Turning this shaft raises a microscope's head by a rack of module 0.7, 20 degrees, 8 mm wide, whose pitch line is 5.6 mm from the shaft's axis. Measured from the middle, two 8 mm bushes run from 6 to 17.5 mm on each side, in holes of 13 mm through which the shaft is put in. Knob hubs 20 mm long start at 19.6 mm. The right hub's bore has flats 6.3 mm apart; the left hub's is round and is held by its nut alone. Beyond each hub come 1.6 mm of washer or hub floor and an M6 lock nut 7 mm high. A hand can put 2 N·m on the right knob against the end stop. Yearly need: 3,000.

The pitch line gives 2 x 5.6 / 0.7 = 16 teeth. Their tips are 12.6 mm across and pass the 13 mm holes, so pinion and shaft can be one piece. It is turned from C45 bar, then the teeth are cut.

The teeth are 11.6 mm long between bushes 12 mm apart, which also locates the shaft endways.

At 2 N·m the tooth force is 2000 / 5.6 = 357 N. Over the rack's 8 mm, with a form factor of 0.30, a tooth root sees 357 / (8 x 0.7 x 0.30) = 213 MPa. C45, a medium-carbon steel, carries that with margin.

The journals are 7.96 mm. Flats 6.2 mm apart are milled at the right end only. They and the 8 mm diameter stop 1 mm short of the hubs' outer ends, so washer and nut bear on the hub and not on the shaft. M6 threads run out to 49.6 mm on each side.

The part in build123d (millimetres):

```python
"""Pinion shaft: it lies along z, with its middle at the origin and its right end at +z."""

from math import acos, cos, degrees, pi, radians, sin, tan
from build123d import *

CUT = Mode.SUBTRACT
SIDES = (1, -1)  # the two opposite flats, or the two flanks of a tooth
PLAY = 0.04
WAVE_T = 0.5


def polar(r, angle, about=(0, 0)):
    return about[0] + r * cos(radians(angle)), about[1] + r * sin(radians(angle))


MODULE, TEETH, BACKLASH = 0.7, 16, 0.08
PITCH_R = MODULE * TEETH / 2
BLOCK_W = 32
SHAFT_D = 8
BUSH_RIM = 1.5
KNOB_X = BLOCK_W / 2 + BUSH_RIM + 1.6 + WAVE_T
KNOB_HUB = 20
FLATS = 6.2


def spin(*points, mode=Mode.ADD):
    """Revolves a half section of (diameter, z) points about z."""
    with BuildSketch(Plane.XZ) as section:
        Polygon(*[(d / 2, z) for d, z in points], align=None)
    revolve(section.sketch, Axis.Z, mode=mode)


def block(x, y, z, mode=Mode.ADD):
    with Locations((min(x), min(y), min(z))):
        Box(*(abs(b - a) for a, b in (x, y, z)), align=Align.MIN, mode=mode)


PINION_HALF, FLATS_Z, PINION_END = 5.8, (KNOB_X - 1, KNOB_X + KNOB_HUB - 1), KNOB_X + KNOB_HUB + 10

base, root, tip = PITCH_R * cos(radians(20)), PITCH_R - 1.25 * MODULE, PITCH_R + MODULE
unwound = lambda r: degrees(tan(acos(base / r)) - acos(base / r))
half = lambda r: degrees((pi * MODULE - BACKLASH) / 4 / PITCH_R) + unwound(PITCH_R) - unwound(max(r, base))
with BuildPart() as shaft:
    d = SHAFT_D - PLAY
    spin((0, 0), (d, 0), (d, FLATS_Z[1]), (6, FLATS_Z[1]), (6, PINION_END - 0.7), (4.6, PINION_END), (0, PINION_END))
    mirror(about=Plane.XY)
    for s in SIDES:
        block((s * FLATS / 2, s * 5), (-5, 5), FLATS_Z, CUT)
    with BuildSketch() as tooth:
        with BuildLine():
            for s in SIDES:
                ThreePointArc(*[polar(r, s * half(r)) for r in (base, PITCH_R + 0.2, tip)])
            Polyline(polar(base, half(base)), (0, 0), polar(base, -half(base)))
            ThreePointArc(polar(tip, half(tip)), (tip, 0), polar(tip, -half(tip)))
        make_face()
    with BuildSketch() as wheel:
        Circle(root)
        with PolarLocations(0, TEETH):
            add(tooth.sketch)
    extrude(wheel.sketch, PINION_HALF, both=True)

result = shaft.part
```
